- Carries up to 1.5 A of charging current through the wall of a sealed housing to a circuit board, with no wire. 80,000 a year.
- Datum: the housing's outer face, at the pin's axis; outward is positive.
- Plug side: the socket takes a 2.5 mm pin in a well 4.5 mm deep with a 3.9 mm inner radius. The tip must stay below the well's rim.
- Wall: an O-ring recess of 5.8 mm, 2 mm deep, for a ring of 3.5 × 1.5 mm; below it a 3.46 mm hole, 3 mm long, which then widens down to the board.
- Board: upper face at −8.9 mm, 1.6 mm thick, 2.7 mm hole with a pad. An M2.5 nut, 2 mm high, goes on from below.
- Water: 30 kPa outside, chlorinated, whenever the cover over the well leaks.
- The pin mustn't turn while the nut is tightened.

Every section is round and steps down from a collar, which is what heading from wire makes quickly. Brass C260 forms well cold and conducts well; 0.5 µm of gold over 2 µm of nickel keeps the contact clean; without the nickel, zinc works through the gold and the brass corrodes at its pores.

The tip is 2.5 mm thick and stands 4 mm high, 0.5 mm below the rim of the well. At 1.5 A its 4.9 mm² carry 0.3 A/mm².

A collar of 6.8 × 1 mm covers the O-ring's recess. The ring sits on the 3.5 mm shank in 1.15 mm of radial room, a squeeze of 23 %, so sealing doesn't depend on the nut. Slip the ring onto the pin first, over a thin sleeve that covers thread and knurl, and press both in together: pushed through a ring that already lies in the recess, the knurl would cut it.

The shank is knurled from 2.3 to 5 mm below the collar's underside, 0.1 mm proud, and pressed into the 3.46 mm hole, which keeps it from turning. Above the knurl it must stay smooth, or water creeps in under the O-ring. It ends in a shoulder on the board's upper face. Below that a 4.8 mm tail with an M2.5 thread passes board and nut with 1.2 mm to spare. The nut clamps the pad against the shoulder.

CAD program (FreeCAD, mm):

```python
"""Charging pin."""

import FreeCAD as App
import Part
from FreeCAD import Vector

TOP_Z = 192
BOARD_Z = 181.5
BOARD_T = 1.6
CONTACT_D = 2.5
CONTACT_TIP = 4
CONTACT_COLLAR_D = 6.8
CONTACT_SHANK_D = 3.5
CONTACT_TAIL = 4.8
BOARD_TOP = BOARD_Z + BOARD_T


def contact_profile(tail_d=CONTACT_D):
    """(r, z) of the charging pin, the underside of its collar at z = 0. The tail has an M2.5 thread; the shank's knurl, from z = -5 to -2.3, is drawn plain"""
    r, tail, shank, collar, seat = CONTACT_D / 2, tail_d / 2, CONTACT_SHANK_D / 2, CONTACT_COLLAR_D / 2, BOARD_TOP - TOP_Z
    return [(0, seat - CONTACT_TAIL), (tail - 0.2, seat - CONTACT_TAIL), (tail, seat - CONTACT_TAIL + 0.3), (tail, seat), (shank - 0.15, seat), (shank, seat + 0.4), (shank, 0),
            (collar, 0), (collar, 1), (r, 1), (r, CONTACT_TIP - 0.4), (r - 0.4, CONTACT_TIP), (0, CONTACT_TIP)]


points = [Vector(r, 0, z) for r, z in contact_profile()]
profile = Part.Face(Part.makePolygon(points + points[:1]))
pin = profile.revolve(Vector(0, 0, 0), Vector(0, 0, 1), 360)

result = pin
Part.show(result)
```
